Above the rotor of a small turbopump, the fixed half of a magnetic bearing must be held on the axis while the Ø100 inlet stays as open as possible; 1,500 are needed a year. The part sits in an aluminium body's Ø106 bore against a shoulder and, measured down from it, carries four magnet rings 22 × 16 × 3 from 16.25 to 28.25, an M18 × 1 nut above them, a 200 N spring ring 3 high below, and a dry 6 × 13 × 5 bearing from 27 to 32. A Ø5.7 shaft tip must touch that bearing before the blades use up their 0.5 mm; the rotor's Ø48 hub tops out at 14, with a Ø24 well down to 36, a 3 mm key must reach the shaft along the axis, and in high vacuum the magnets push down with 39 N.

Gas has to pass, so three arms 5 wide join the rim to a Ø20 hub. They cover about 7% of the ring between the rotor's hub and the inlet's edge. Their stiffness comes from depth, which costs no gas: 11.5 near the middle, falling to 6 at the rim, with R6 at the roots.

A hollow post hangs from the hub into the rotor's well. Magnets slide over its Ø15.96 outside, and the backup bearing presses into its end. The shaft tip has only (6 − 5.7) / 2 = 0.15 of room there, so post and rim are turned in one chucking to keep them concentric. The thinnest wall, where the retaining grooves for spring and bearing overlap, is (15.2 − 13.4) / 2 = 0.9.

The rim is 0.1 larger than its bore and is shrunk in, which needs no screws in the vacuum. 6061-T6 expands with the aluminium body, so the fit holds when warm. A Ø5.2 hole passes the key.

CAD program (build123d, mm):

```python
"""Spider. z runs up from the pump's underside, towards the inlet; the body's shoulder is at z = 181."""

from build123d import *

POST_THREAD = (18, 1)
HEIGHT = 189.5
THROAT_D = 100
ROTOR_TOP = 167
SHAFT_TOP = 155
MAGNETS = 4
MAGNET_H = 3
INNER_MAGNET = (16, 22)
KEEPER_H = 2
PRELOAD = 0.25
MAGNET_TOP = ROTOR_TOP - KEEPER_H
MAGNET_Z = MAGNET_TOP - MAGNETS * MAGNET_H
WAVE_H = 3
CLIP_T = 1
POST_GROOVE = 15.2
SNAP_T = 0.8
SNAP_GROOVE = 13.4
WAVE_Z = MAGNET_Z - PRELOAD - WAVE_H
BACKUP = (6, 13, 5)
BACKUP_Z = 149
POST_Z = 146.5
SPIDER_D = 106
SPIDER_Z = 175
SPIDER_RIM_TOP = 181
SPIDER_TOP = 186.5
SPIDER_FLAT_D = 62
ARM_W, SPIDER_HUB, ARM_FILLET, KEY_HOLE, SPIDER_SHRINK = 5, 20, 6, 5.2, 0.1
SPIDER_OUT = [(INNER_MAGNET[0] - 0.04, POST_Z, -0.3), (INNER_MAGNET[0] - 0.04, MAGNET_TOP + 0.5), (POST_THREAD[0], MAGNET_TOP + 0.5, -0.6),
              (POST_THREAD[0], SPIDER_Z), (SPIDER_D + SPIDER_SHRINK, SPIDER_Z), (SPIDER_D + SPIDER_SHRINK, SPIDER_RIM_TOP, -0.5),
              (THROAT_D - 1, SPIDER_RIM_TOP), (SPIDER_FLAT_D, SPIDER_TOP)]
SPIDER_IN = [(BACKUP[1] - 0.01, POST_Z), (BACKUP[1] - 0.01, BACKUP_Z + BACKUP[2]), (11, BACKUP_Z + BACKUP[2]), (11, SHAFT_TOP + 2),
             (KEY_HOLE, SHAFT_TOP + 2), (KEY_HOLE, SPIDER_TOP)]
POST_RELIEF = (POST_THREAD[0] - 1.4, POST_THREAD[0], SPIDER_Z - 2.5, 2)
POST_CLIP = (POST_GROOVE, INNER_MAGNET[0], WAVE_Z - CLIP_T, CLIP_T + 0.1)
BACKUP_CLIP = (SNAP_GROOVE, BACKUP[1] - 0.1, BACKUP_Z - SNAP_T - 0.05, SNAP_T + 0.1)
RIGHT = (Align.MIN, Align.CENTER)


def turned(outside, inside=None, mode=Mode.ADD):
    """Revolves an outline; without an inside it is solid."""
    if inside is None:
        inside = [(0, outside[0][1]), (0, outside[-1][1])]
    outline = outside + inside[::-1]
    with BuildSketch() as half:
        Polygon(*[(d / 2, z) for d, z, *_ in outline], align=None)
        for d, z, size in (point for point in outline if len(point) == 3):
            corner = half.vertices().sort_by_distance((d / 2, z, 0))[0]
            fillet(corner, size) if size > 0 else chamfer(corner, -size)
    revolve(Plane.XZ * half.sketch, Axis.Z, mode=mode)


def ring(d1, d2, z, height, mode=Mode.ADD):
    small, large = sorted((d1, d2))
    turned([(large, z), (large, z + height)], [(small, z), (small, z + height)], mode)


def groove(sizes):
    ring(*sizes, mode=Mode.SUBTRACT)


def spider_windows():
    with BuildSketch() as windows:
        Circle(THROAT_D / 2)
        Circle(SPIDER_HUB / 2, mode=Mode.SUBTRACT)
        with PolarLocations(0, 3):
            Rectangle(THROAT_D, ARM_W, align=RIGHT, mode=Mode.SUBTRACT)
        fillet(windows.vertices(), ARM_FILLET)
    return windows.sketch


with BuildPart() as part:
    turned(SPIDER_OUT, SPIDER_IN)
    groove(POST_RELIEF)
    groove(POST_CLIP)
    groove(BACKUP_CLIP)
    extrude(spider_windows(), HEIGHT, mode=Mode.SUBTRACT)

result = part.part
```
